A life-size figure that waves traffic batons has a steel frame under its clothes. This member joins the hip bar to the shoulder bar, both of 30 mm square steel tube; the gap between them is 395 mm. The hollow plastic back of the torso rests on its rear face and is screwed on at one point, 290 mm above the hip bar. The worst load is a 100 N tug at a raised baton's tip, which reaches the lower end as 75 N m sideways, 52 N m fore and aft and 53 N m of twist. A push from behind gives 68 N m there. Ten a year; damp, under a rain jacket.

Bending comes from both directions together with twist, which calls for a closed section. The bars above and below are 30 mm square, so I use the same 30 × 30 × 2 mm S235 tube, sawn square to 395 mm and welded all round at both ends.

Adding both bending moments at one corner, 127 N m on a section modulus of about 1,860 mm³ gives 68 MPa, and the twist adds 17 MPa of shear. Both are far below the steel's 235 MPa.

The torso's back needs one 3.8 mm pilot in the rear wall, 290 mm up, for a 4.8 mm tapping screw. A 4 mm vent at mid-length, in a side wall, lets the air out while the second end is welded. The frame is powder-coated as a whole.

The model, in OpenSCAD:

```openscad
// Spine.

$fn = 96;

PILOT_48 = 3.8;
VENT = 4;
TUBE_WALL = 2;
BORE_R = 1;
STRUT = 30;
HIP_Z = 1215;
SHOULDER_Z = 1640;
WAIST_Z = HIP_Z + STRUT / 2;
SPINE_L = SHOULDER_Z - HIP_Z - STRUT;
TORSO_MOUNT_Z = 1520;
eps = 0.01;

module rounded_square(size, r) {
    offset(r = r) square(size - 2 * r, center = true);
}

module hole(d, depth = TUBE_WALL) {
    translate([0, 0, -eps]) cylinder(d = d, h = depth + 2 * eps);
}

// Lets the air out of a tube that is welded shut at both ends
module vent(length, size) {
    translate([size / 2, 0, length / 2]) rotate([0, -90, 0]) hole(VENT);
}

difference() {
    linear_extrude(SPINE_L) difference() {
        rounded_square(STRUT, BORE_R + TUBE_WALL);
        rounded_square(STRUT - 2 * TUBE_WALL, BORE_R);
    }
    translate([0, STRUT / 2, TORSO_MOUNT_Z - WAIST_Z]) rotate([90, 0, 0]) hole(PILOT_48);
    vent(SPINE_L, STRUT);
}
```
